The plotter's control board hangs parts-down under the rear of its base and needs protection from hands and the desk. Datum in mm: x from the machine's middle, y back from its front, z up from the desk.

The board covers x 12.5 to 112.5 and y 232 to 312. Four M3 posts end at z 12.4, at x 28.5 and 96.5, y 265 and 308. Motor leads leave the board's front edge.

At the rear, two sockets end at y 312.5: a barrel socket at x 44.5, z 23.9, whose plug needs 11 across, and a USB-B at x 76.5, z 24.9, 13 x 12. A snap-in power switch, cut-out 19.2 x 12.9, goes at x −2, z 25.

The base's underside is at z 38, and its rear flange is open from x −20 to 120. Keep 5 off the desk. The motor drivers, near y 250, give off heat. 2,000 a year.

Sheet steel suits this: it shields the board, takes a snap-in switch, and needs no mould for 2,000 a year. I use 1.5 mm DC01, laser cut, bent and powder coated.

The floor rests on the four posts, so its underside lies at z 10.9. Side and rear walls rise 26.5 to z 37.4, just under the base. The front stays open for the motor leads.

It spans x −18 to 118, which leaves 2 to the flange on each side. The board alone needs less, but the switch must sit beside it, because its body reaches forward next to the board's edge.

The rear wall's inner face is at y 313, half a millimetre behind the sockets, so plugs seat fully through their openings. Nine slots, 3 x 18, lie in the floor under the drivers and let air in. Four 3.4 holes take M3 screws from below, whose heads stay about 9 off the desk.

The part in FreeCAD (millimetres):

```python
"""Board cover. x and y are the machine's; z = 0 is the cover's underside, 10.9 above the desk."""

import FreeCAD as App
import Part
from FreeCAD import Vector

CLEAR = {3: 3.4, 4: 4.5, 5: 5.5}
SHEET = 2
BED_TOP = 40
BED_UNDER = BED_TOP - SHEET
BOARD_T = 1.6
BOARD_AT = (62.5, 272)
BOARD_HOLES = [(x, y) for x in (-34, 34) for y in (-7, 36)]
POST_UPPER, POST_LOWER = 6, 18
BOARD_Z = BED_UNDER - POST_UPPER
JACK_X = 18
USB_X = -14
COVER_T, COVER_R, COVER_X, COVER_FRONT, COVER_REAR, COVER_H = 1.5, 1.5, (-18, 118), 230, 314.5, 26.5
COVER_Z = BOARD_Z - BOARD_T - POST_LOWER - COVER_T
ROCKER_X, ROCKER_Z, ROCKER_HOLE, JACK_HOLE, USB_HOLE = -2, 25, (19.2, 12.9), 11, (13, 12)
JACK_AXIS = 6.5
USB_AXIS = 5.5
BOARD_POSTS = [(BOARD_AT[0] - x, BOARD_AT[1] + y) for x, y in BOARD_HOLES]


def port_box(x, z, size):
    """A box through the rear wall, centred on x and z."""
    width, height = size
    return Part.makeBox(width, COVER_T, height, Vector(x - width / 2, COVER_REAR - COVER_T, z - height / 2))


def cover_ports():
    """The openings in the cover's rear wall: x as in the machine, z up from the cover's underside."""
    parts_side = BOARD_Z - BOARD_T - COVER_Z
    # barrel plug 5.5 x 2.1
    jack = Part.makeCylinder(JACK_HOLE / 2, COVER_T,
                             Vector(BOARD_AT[0] - JACK_X, COVER_REAR, parts_side - JACK_AXIS), Vector(0, -1, 0))
    # USB-B
    usb = port_box(BOARD_AT[0] - USB_X, parts_side - USB_AXIS, USB_HOLE)
    usb = usb.makeFillet(0.5, [e for e in usb.Edges if e.BoundBox.YLength > COVER_T / 2])
    # KCD1 rocker switch
    rocker = port_box(ROCKER_X, ROCKER_Z - COVER_Z, ROCKER_HOLE)
    return [jack, usb, rocker]


def cover_vents():
    vents = []
    length, r = 18, 1.5
    y = COVER_FRONT + 20  # under the drivers
    y0, y1 = y - length / 2 + r, y + length / 2 - r
    for i in range(9):
        x = BOARD_AT[0] + (i - 4) * 10
        slot = Part.Wire([
            Part.LineSegment(Vector(x + r, y0, 0), Vector(x + r, y1, 0)).toShape(),
            Part.Arc(Vector(x + r, y1, 0), Vector(x, y1 + r, 0), Vector(x - r, y1, 0)).toShape(),
            Part.LineSegment(Vector(x - r, y1, 0), Vector(x - r, y0, 0)).toShape(),
            Part.Arc(Vector(x - r, y0, 0), Vector(x, y0 - r, 0), Vector(x + r, y0, 0)).toShape(),
        ])
        vents.append(Part.Face(slot).extrude(Vector(0, 0, COVER_T)))
    return vents


def prism(points, direction):
    points = [Vector(*p) for p in points]
    return Part.Face(Part.makePolygon(points + points[:1])).extrude(direction)


(left, right), out = COVER_X, COVER_T + COVER_R
bends = [(0, out), (COVER_T, COVER_R)]  # depth into the sheet, radius

# floor and side walls
cover = prism([
    (left, COVER_FRONT, 0),
    (right, COVER_FRONT, 0),
    (right, COVER_FRONT, COVER_H),
    (right - COVER_T, COVER_FRONT, COVER_H),
    (right - COVER_T, COVER_FRONT, COVER_T),
    (left + COVER_T, COVER_FRONT, COVER_T),
    (left + COVER_T, COVER_FRONT, COVER_H),
    (left, COVER_FRONT, COVER_H),
], Vector(0, COVER_REAR - out - COVER_FRONT, 0))
for depth, radius in bends:
    cover = cover.makeFillet(radius, [e for e in cover.Edges
                                      if e.BoundBox.YLength > 10 and abs(e.CenterOfMass.z - depth) < 0.001])

# rear wall, with a strip of the floor
rear = prism([
    (left + out, COVER_REAR - 2 * out, 0),
    (left + out, COVER_REAR, 0),
    (left + out, COVER_REAR, COVER_H),
    (left + out, COVER_REAR - COVER_T, COVER_H),
    (left + out, COVER_REAR - COVER_T, COVER_T),
    (left + out, COVER_REAR - 2 * out, COVER_T),
], Vector(right - left - 2 * out, 0, 0))
for depth, radius in bends:
    rear = rear.makeFillet(radius, [e for e in rear.Edges
                                    if e.BoundBox.XLength > 10
                                    and abs(e.CenterOfMass.y - (COVER_REAR - depth)) < 0.001
                                    and abs(e.CenterOfMass.z - depth) < 0.001])
cover = cover.fuse(rear).removeSplitter()

holes = [Part.makeCylinder(CLEAR[3] / 2, COVER_T, Vector(x, y, 0)) for x, y in BOARD_POSTS]
for tool in cover_vents() + cover_ports() + holes:
    cover = cover.cut(tool)

result = cover.removeSplitter()
Part.show(result)
```
